An electric-field probe is a 60 mm ball on the end of a boom. The boom's last piece, a conducting rod 7.9 mm thick, disturbs the field on one side of the ball. We want a matching conductor on the far side, driven at the ball's own potential, so that the disturbance is nearly the same on both.

It stands on the boom's axis in an insulator with an 8.1 mm socket, 12 mm deep. A thin wire meets its inner end at the socket's floor. On the boom side about 26 mm of rod shows between its insulators; here at least that much should show. Nothing limits the length outward.

Launch gives 8 g. In orbit it meets plasma and sunlight, and its surface must conduct. The yearly need is four.

Symmetry sets the diameter. Bright 6061-T6 bar of 7.938 mm matches the rod on the boom side and slides into the 8.1 mm socket with 0.08 mm all round for adhesive. The outside needs no turning; the bar is only faced and chamfered at both ends.

At 44 mm long, 12 sit in the socket and 32 show, a little more than on the boom side. The stub weighs about 6 g, so 8 g of launch load is half a newton and strength plays no part.

The inner end has a 0.4 mm chamfer to enter the socket. The outer one has 1 mm, which takes off the sharp edge. A conducting graphite coat gives the surface that the plasma sees, since bare aluminium would grow an insulating oxide.

CAD program (CadQuery, mm):

```python
"""Tail stub."""

import cadquery as cq

STUB_D = 7.938

TAIL_LONG = 44


def make_tail_stub():
    return (
        cq.Workplane("XY")
        .circle(STUB_D / 2)
        .extrude(TAIL_LONG)
        .faces("<Z").edges().chamfer(0.4)
        .faces(">Z").edges().chamfer(1)
    )


result = make_tail_stub()
```
